Four identical wheels carry the two rubber tracks of a pool cleaner: a rear one is driven, and a front one also turns a brush. From the wheel's inner face outward, a 30-tooth drive gear, module 2, meshes from 1 to 13 mm at 88 mm centres, and a 12-tooth brush gear of the same module and place runs inside the wheel at 38 mm centres; the track's lugs, 3.5 mm high and 10.31 mm apart, lie from 20.5 to 51.5 mm on a band whose inside has a radius of 62 mm. The wheel turns on a fixed sleeve tapering from 24.9 to 26 mm over 40 mm, between end stops at -0.4 and 40.4 mm, and a cover with a 109.2 mm spigot and barbs 110.8 mm across hooks in at 48.8 mm. Torque is 5.2 N m, 6.5 at peak, at 31 rpm under water; 80,000 are needed a year.

One moulding can serve all four corners if it carries both gears, and 80,000 a year from one mould justifies that. PP suits pool water and runs on the wet sleeve with 0.22 mm of radial clearance.

The drive gear's centres need 58 outer teeth, the brush gear's 50 inner ones. They share a rim 17 mm wide, with at least 2.7 mm between their roots. At peak, 6.5 N m / 58 mm = 112 N on 12 mm of face gives about 11 MPa in a tooth.

Outside the 3 mm web is the drum. Its 39 teeth fit the lug pitch (39 x 10.31 / 2π = 64 mm radius), and the web's rim guides the track on its inner side. Eight spokes tie drum to hub, and eight windows let the drum flood and drain.

A bead inside the drum's mouth holds the cover. Its back slopes, so it strips off the core and the cover can be prised out.

CAD program (build123d, mm):

```python
"""Wheel."""

import math
from build123d import *

DRAFT = 1
FINE = 0.6  # draft of deep faces and of seats
BAND_IN = 62
TRACK_TEETH = 39
WHEEL_GEAR_W = 17
WHEEL_WEB = 3
WHEEL_W = 52
HUB_L = 40
DRUM_IN = 55.5
DRUM_OUT = 58
SLEEVE_D = 26
WHEEL_SPOKES = 8
BEAD_R, COVER_CATCH, BEAD_SLOPE = DRUM_IN - 0.65, WHEEL_W - 3.2, 40  # the drum's bead: its crest, where its back begins, and how that leans from the axis
MODULE = 2
WHEEL_TEETH = 58
RING_TEETH = 50


def plane_at(along, at, level, way=1):
    """The plane square to an axis at that level; at gives the other two coordinates, in x, y, z order."""
    origin, normal = list(at), [0, 0, 0]
    origin.insert("XYZ".index(along), level)
    normal["XYZ".index(along)] = way
    return Plane(origin, x_dir=(0, 1, 0) if along == "X" else (1, 0, 0), z_dir=normal)


def lean(height, draft=DRAFT):
    return abs(height) * math.tan(math.radians(draft))


def grown(points, by):
    """A polygon with every side moved outward."""
    turn = math.copysign(1, sum(a[0] * b[1] - b[0] * a[1] for a, b in zip(points, points[1:] + points[:1])))
    out = []
    for a, b, c in zip(points[-1:] + points[:-1], points, points[1:] + points[:1]):
        m, n = (Vector(q[1] - p[1], p[0] - q[0]).normalized() * turn for p, q in ((a, b), (b, c)))
        out.append(tuple(Vector(b) + (m + n) * by / (1 + m.dot(n)))[:2])
    return out


def outline(points, along="Z", level=0, r=0):
    """A flat face square to an axis; r rounds all its corners, or each by its own radius."""
    spots = [plane_at(along, p, level).origin for p in points]
    face = Face(Wire.make_polygon(spots))
    for corner, radius in zip(spots, r if isinstance(r, (list, tuple)) else [r] * len(spots)):
        if radius:
            face = face.fillet_2d(radius, [face.vertices().sort_by_distance(corner)[0]])
    return face


class Prism(BasePartObject):
    """An outline drawn out along an axis from root to tip, narrowing by the draft."""

    def __init__(self, points, root, tip, along="Z", draft=DRAFT, r=0, mode=Mode.ADD):
        first, less = outline(points, along, root, r), lean(tip - root, draft)
        if draft:
            last = outline(grown(list(points), -less), along, tip, [k and max(k - less, 0.1) for k in r] if isinstance(r, (list, tuple)) else r and max(r - less, 0.1))
            solid = Solid.make_loft([first.outer_wire(), last.outer_wire()], ruled=True)
        else:
            solid = Solid.extrude(first, plane_at(along, (0, 0), tip - root).origin)
        super().__init__(solid, mode=mode)


class Rib(Prism):
    """A drafted block between two values of each coordinate; those along its axis are root and tip."""

    def __init__(self, x, y, z, along="Z", draft=DRAFT, r=0, mode=Mode.ADD):
        spans = [x, y, z]
        root, tip = spans.pop("XYZ".index(along))
        (u0, u1), (v0, v1) = map(sorted, spans)
        super().__init__([(u0, v0), (u1, v0), (u1, v1), (u0, v1)], root, tip, along, draft, r, mode)


class Turned(BasePartObject):
    """A profile of (radius, z) points revolved about z."""

    def __init__(self, points, mode=Mode.ADD):
        super().__init__(Solid.revolve(outline(points, "Y"), 360, Axis.Z), mode=mode)


def polar(r, degrees, z=0):
    return Vector(r * math.cos(math.radians(degrees)), r * math.sin(math.radians(degrees)), z)


def gear_face(teeth, tip, root, fat, z):
    """Involute teeth of 20 degrees, one of them on +x; fat is added to each flank."""
    pitch = MODULE * teeth / 2
    base = pitch * math.cos(math.radians(20))
    roll = lambda r: math.tan(math.acos(base / r)) - math.acos(base / r)
    half = lambda r: math.degrees(math.pi / 2 / teeth + fat / base + roll(pitch) - roll(max(r, base)))
    low, edges = max(root, base) if base > root + 0.3 else root, []
    for k in range(teeth):
        spot = lambda r, way, k=k: polar(r, 360 * k / teeth + way * half(r), z)
        for way in (-1, 1):
            flank = [spot(r, way) for r in (low, (low + tip) / 2, tip)][::-way]
            foot = [Edge.make_line(*[spot(root, way), spot(low, way)][::-way])] if low > root else []
            edges += [*foot, Edge.make_three_point_arc(*flank), Edge.make_line(spot(tip, -1), spot(tip, 1))] if way < 0 else [Edge.make_three_point_arc(*flank), *foot]
        edges.append(Edge.make_line(spot(root, 1), spot(root, -1, k + 1)))
    return Face(Wire(edges))


class Gear(BasePartObject):
    """Drafted teeth from z = root to z = tip; inner: the room inside a ring of inner teeth."""

    def __init__(self, teeth, root, tip, inner=False, mode=Mode.ADD):
        pitch, less = MODULE * teeth / 2, lean(tip - root, FINE)
        outer, under, fat = (pitch + 1.3 * MODULE, pitch - 0.54 * MODULE, 0.05 + less) if inner else (pitch + MODULE, pitch - 1.25 * MODULE, -0.05)
        faces = [gear_face(teeth, outer - d, under - d, fat - d, z) for z, d in ((root, 0), (tip, less))]
        super().__init__(Solid.make_loft([f.outer_wire() for f in faces], ruled=True), mode=mode)


def bead_back(r, play=0):
    """A point on the back of the drum's bead, which slopes so that it strips off the core and lets the cover be prised out."""
    return r, COVER_CATCH - play - (r - BEAD_R) / math.tan(math.radians(BEAD_SLOPE))


# One moulding for all four corners: outer teeth for the drive gear, inner ones for the brush gear
web, hub = WHEEL_GEAR_W + WHEEL_WEB, SLEEVE_D / 2
with BuildPart() as tooth:
    Prism([(DRUM_OUT - 1.5, -2.1), (BAND_IN - 0.03, -1.6), (BAND_IN - 0.03, 1.6), (DRUM_OUT - 1.5, 2.1)], web - 0.5, WHEEL_W, draft=FINE)
with BuildPart() as spoke:
    Rib((hub + 1.5, DRUM_IN + 1), (-1, 1), (web - 0.5, HUB_L - 4), draft=FINE)
with BuildPart() as window:  # the drum floods and drains through these
    Prism([(23, -5), (46.5, -14), (46.5, 14), (23, 5)], web + 0.5, WHEEL_GEAR_W - 0.5, r=3)
with BuildPart() as wheel:
    Gear(WHEEL_TEETH, WHEEL_GEAR_W, 0)
    Gear(RING_TEETH, 0, WHEEL_GEAR_W, inner=True, mode=Mode.SUBTRACT)
    Turned([(hub - 0.34, 0), (hub + 2.4, 0), (hub + 2.8, WHEEL_GEAR_W), (BAND_IN - 0.02, WHEEL_GEAR_W), (BAND_IN - 0.02, web), (DRUM_OUT + 0.2, web), (DRUM_OUT - 0.2, WHEEL_W),
            (DRUM_IN + 0.4, WHEEL_W), (BEAD_R, WHEEL_W - 2.4), bead_back(BEAD_R), bead_back(DRUM_IN + 0.05), (DRUM_IN - 0.3, web), (hub + 3, web), (hub + 2.7, HUB_L), (hub + 0.7, HUB_L), (hub + 0.22, HUB_L - 0.5)])
    with PolarLocations(0, TRACK_TEETH):
        add(tooth.part)
    with PolarLocations(0, WHEEL_SPOKES):
        add(spoke.part)
    with PolarLocations(0, WHEEL_SPOKES, 180 / WHEEL_SPOKES):
        add(window.part, mode=Mode.SUBTRACT)

result = wheel.part
```
